The belts of a small conveyor are tightened by pushing an axle along a slot in each side plate with an M6 jack screw. We need the piece that carries this screw, one per side plate, 40 a year.

The side plate is 12 mm thick. Its end edge has two M5 threads, 19 mm above and below the slot's centreline and 14 mm deep. The jack screw must lie on that centreline, in the middle of the plate's thickness. It is locked by a nut on the outside. The edge lies in a notch 62 mm high and 45 mm deep.

When the drive stalls, the axle pushes back on the screw with up to 400 N, away from the plate. Fitters turn the screw under belt tension, many times in the station's life.

The jack screw is turned under load again and again, so its thread is cut in steel. A piece of bright S235 flat bar does the job: 12 × 8 mm, sawn to 50 mm, drilled, tapped and zinc-plated. At 12 mm it is as wide as the plate's edge, and its 50 mm leave 6 mm at each end of the notch.

In the middle is an M6 thread through the full 8 mm. Two 5.5 mm holes, 38 mm apart, take M5 screws, and a 20 mm screw reaches 12 mm into the plate.

The 400 N pull the block off the edge, so it bends between its screws. At the thread only 6 mm of width remain: 400 × 38 / 4 / (6 × 8² / 6) = 59 MPa, a quarter of the steel's yield. Each M5 screw holds 200 N.

CAD program (CadQuery, mm):

```python
"""Take-up block."""

import cadquery as cq

CLEARANCE = {3: 3.4, 4: 4.5, 5: 5.5, 6: 6.6, 8: 9}
SIDE_T = 12
TAKE_UP_BLOCK_H = 50
TAKE_UP_BLOCK_T = 8
TAKE_UP_SCREW = 19

take_up = (
    cq.Workplane("XY")
    .box(SIDE_T, TAKE_UP_BLOCK_H, TAKE_UP_BLOCK_T, centered=(True, True, False))
    .faces(">Z")
    .workplane(origin=(0, 0, TAKE_UP_BLOCK_T))
    .hole(6)  # M6, for the jack screw
    .pushPoints([(0, -TAKE_UP_SCREW), (0, TAKE_UP_SCREW)])
    .hole(CLEARANCE[5])
)

result = take_up
```
